A cable conduit on a robot arm starts beside the column and must be held there while the arm moves.
- Datum: the conduit's axis, which crosses the column's flat side face at a right angle; x toward the column, y up, in mm.
- Conduit: 56 outside, with a flange holder 96 across, held by two M6 screws at y = ±40.5. The cables pass through.
- Column: two M8 threads at x = 56, y = 0 and −30. Its flat face runs from x = 43 to 89 at the top and from 40 to 93 at the foot, and from 14 above the axis to 113 below.
- The hanging conduit weighs about 1.5 kg; allow for shocks of 5 g.
- Spatter and splash. 800 a year.
- The shop stocks flat material 3.04 and 6.35 mm thick.

Holder and column share one plane, so a flat laser-cut plate is enough, powder-coated, with nothing to bend.

The load is small: 1.5 kg at 5 g is 74 N, and 56 mm from the screws it bends the plate by only 4 N m. Stiffness decides the thickness. Only two screws, 30 mm apart, hold the plate at one side, and 6.35 mm sheet is (6.35 / 3.04)³ = 9 times as stiff as the thinner one.

A tail runs down the column's face to 100 mm below the conduit's axis, 70 mm below the lower screw. It props the plate when the conduit pulls it over.

The large hole is 58 mm, so the conduit clears the cut edge by 1 mm all round. The plate reaches at least 50 mm from the hole's centre on every side and backs the whole 96 mm flange. Outer corners are rounded at 8 mm.

CAD program (CadQuery, mm):

```python
"""Rear plate."""

import cadquery as cq

CLEAR = {4: 4.5, 5: 5.5, 6: 6.6, 8: 9, 10: 11, 12: 13.5, 16: 17.5, 20: 22}
BRACKET_T = 6.35

REAR_SPOTS = [(56, 0), (56, -30)]
CONDUIT_D = 56
RING_SPOTS = [(0, 40.5), (0, -40.5)]
REAR_OUTLINE = [(-50, -68), (28, -68), (42, -100), (70, -100), (70, 20), (40, 52), (-50, 52)]

plate = (
    cq.Workplane("XY")
    .polyline(REAR_OUTLINE)
    .close()
    .extrude(BRACKET_T)
    .edges("|Z")
    .fillet(8)
    .faces(">Z")
    .workplane(origin=(0, 0, BRACKET_T))
    .hole(CONDUIT_D + 2)
    .pushPoints(REAR_SPOTS)
    .hole(CLEAR[8])
    .pushPoints(RING_SPOTS)
    .hole(CLEAR[6])
)

result = plate
```
